One finger frees a locked clamp with this lever, using at most 100 N at its end. It sits inside the clamp's lower handle, a channel 10 mm wide inside. Given as (x, z) in mm from a point on the clamp's screw axis, x rearward, the handle's floor is at z -26 from x 80 to its end at x 102, and falls to z -28 at x 35. Those heights are at its middle: across, the floor is hollow, a half ellipse 10 mm wide, 4 mm deep from x 50 rearward and 3.7 mm at x 35. The lever turns on a 3 mm pin at (41, -19.5). At rest it is also the lock's stop: a strut's foot, 5 mm thick and rounded 1.6 mm along its edges, with its underside lowest at z -24.2 near x 46 and rising to z -23 at x 60, presses down on it with up to 270 N. Lifting must push that foot up, and should end by itself at 24°. The yearly need is 50,000.

The foot has to be caught from below and kept in line, so the lever is a channel round it: 9 mm wide outside and 6 mm inside, with 0.5 mm a side to the foot and to the handle. Its floor is round and lies on the handle's floor at the rear. The foot presses about 5 mm behind the pin, so the pin takes most of the stop load.

I press it from 1.5 mm 16MnCr5 sheet, hardened because the foot rubs on it, and blackened. The walls are highest beside the foot and taper to the rear.

The end stands at x 122.7, 20 mm past the handle for the finger and 82 mm from the pin. There 100 N gives 8.2 Nm. In front the lever runs 8 mm past the pin, its floor cut off at a slope. As the rear rises this toe dips, and at 24° it lands on the sides of the handle's hollow floor, about 4 mm off the middle. The pin hole is 3.2 mm.

The part in FreeCAD (millimetres):

```python
"""Release lever."""

import FreeCAD as App
import Part
from FreeCAD import Vector

LEVER_PIVOT = (41, -19.5)
LEVER_PIN_D = 3
RUN_PLAY = 0.2
MOVING_SHEET = 2
TUBE_R = 8
HANDLE_BACK = -28
LEVER_T, LEVER_HALF_W, LEVER_BACK, LEVER_RIM, LEVER_END = 1.5, 4.5, HANDLE_BACK + MOVING_SHEET, -6, 122.7
LEVER_TOE = 33  # ends the lift on the handle's floor
LEVER_SIDE = [(LEVER_TOE, -18.5, 2), (LEVER_TOE, -23.6, 1), (40, -28, 0), (LEVER_END, -28, 0), (LEVER_END, -25, 1), (117.5, -21.3, 2),
              (64.5, -16.6, 32), (53.3, -9.7, 2)]


def side_prism(corners):
    """A side outline, drawn out through the whole width."""
    points = [Vector(x, -2 * TUBE_R, z) for x, z, _ in corners]
    outline = Part.makePolygon(points + [points[0]])
    prism = Part.Face(outline).extrude(Vector(0, 4 * TUBE_R, 0))
    for x, z, radius in corners:
        if radius:
            corner = Vector(x, 0, z)
            edge = min(prism.Edges, key=lambda e: e.CenterOfMass.distanceToPoint(corner))
            prism = prism.makeFillet(radius, [edge])
    return prism


def cross_holes(places, diameter):
    """Pins along y, to cut holes through the part."""
    return Part.makeCompound([
        Part.makeCylinder(diameter / 2, 4 * TUBE_R, Vector(x, -2 * TUBE_R, z), Vector(0, 1, 0))
        for x, z in places
    ])


def channel_body(start, end, half, back, rim, thickness):
    """A channel along x, from its round back to the level rim."""
    shoulder = back + half
    inner = half - thickness

    def at(y, z):
        return Vector(start, y, z)

    profile = Part.Wire([
        Part.makeLine(at(-half, rim), at(-half, shoulder)),
        Part.Arc(at(-half, shoulder), at(0, back), at(half, shoulder)).toShape(),
        Part.makeLine(at(half, shoulder), at(half, rim)),
        Part.makeLine(at(half, rim), at(inner, rim)),
        Part.makeLine(at(inner, rim), at(inner, shoulder)),
        Part.Arc(at(inner, shoulder), at(0, back + thickness), at(-inner, shoulder)).toShape(),
        Part.makeLine(at(-inner, shoulder), at(-inner, rim)),
        Part.makeLine(at(-inner, rim), at(-half, rim)),
    ])
    return Part.Face(profile).extrude(Vector(end - start, 0, 0))


lever = (
    channel_body(LEVER_TOE - 1, LEVER_END + 1, LEVER_HALF_W, LEVER_BACK, LEVER_RIM, LEVER_T)
    .common(side_prism(LEVER_SIDE))
    .cut(cross_holes([LEVER_PIVOT], LEVER_PIN_D + RUN_PLAY))
    .removeSplitter()
)

result = lever
Part.show(result)
```
